This shaft carries a belt pulley and passes torque on to a second belt through a line shaft. Distances run from the pulley's middle. The pulley's hub has a keyed 25 mm bore and reaches 21 to each side. A 6205 bearing (25 x 52 x 15) follows on each side, from 21 to 36. Beyond them, a gearbox's hollow output with a keyed bore of 25 lies from 42 to 90 on one side, and a coupling with the same bore begins at 44 on the other. All keys are 8 x 7 x 32. The gearbox gives up to 150 Nm, half of which goes on to the coupling. The belt pulls sideways with up to 3.4 kN. 48 a year, indoors.

Every neighbour has a bore of 25, so the shaft is one plain diameter with two fits. The middle 72 mm is 25.01, tight in the bearings. The stubs, 50 long each, are 24.98, so gearbox and coupling slide on. Chamfers of 1 lead them in.

The weakest place is the keyseat under the pulley, 4 deep. On the 21 that remain, 150 Nm gives 82 MPa of shear. The belt adds 3.4 kN x 57 / 4 = 48 Nm between the bearings' middles, or 53 MPa. Together that is about 150 MPa, well within C45.

The shaft is turned from bar, 172 long. Its three keyseats lie in line, so they are milled in one clamping. Blackening leaves the fits as they are.

The model, in CadQuery:

```python
"""Drive shaft."""

import cadquery as cq

SHAFT_D, SHAFT_FIT, STUB_PLAY, STUB_L, SHAFT_CHAMFER = 25, 25.01, 0.02, 50, 1  # k6 under the bearings
STUB_FIT = SHAFT_D - STUB_PLAY
BEARING_W = 15
KEY_W, KEY_H, KEY_L, KEY_SEAT = 8, 7, 32, 4  # DIN 6885 A
POCKET_DEPTH = 21
JOURNAL = POCKET_DEPTH + BEARING_W
STUB_KEY = JOURNAL + STUB_L - 4 - KEY_L / 2

stubs = (
    cq.Workplane("XY")
    .cylinder(2 * (JOURNAL + STUB_L), STUB_FIT / 2)
    .faces("|Z")
    .edges()
    .chamfer(SHAFT_CHAMFER)
)
journal = cq.Workplane("XY").cylinder(2 * JOURNAL, SHAFT_FIT / 2)

# DIN 6885 seats on the +x side of a shaft along z
seats = (
    cq.Workplane("YZ")
    .workplane(offset=SHAFT_D / 2 - KEY_SEAT)
    .pushPoints([(0, z) for z in (-STUB_KEY, 0, STUB_KEY)])
    .slot2D(KEY_L, KEY_W, 90)
    .extrude(KEY_H)
)

result = stubs.union(journal).cut(seats)
```
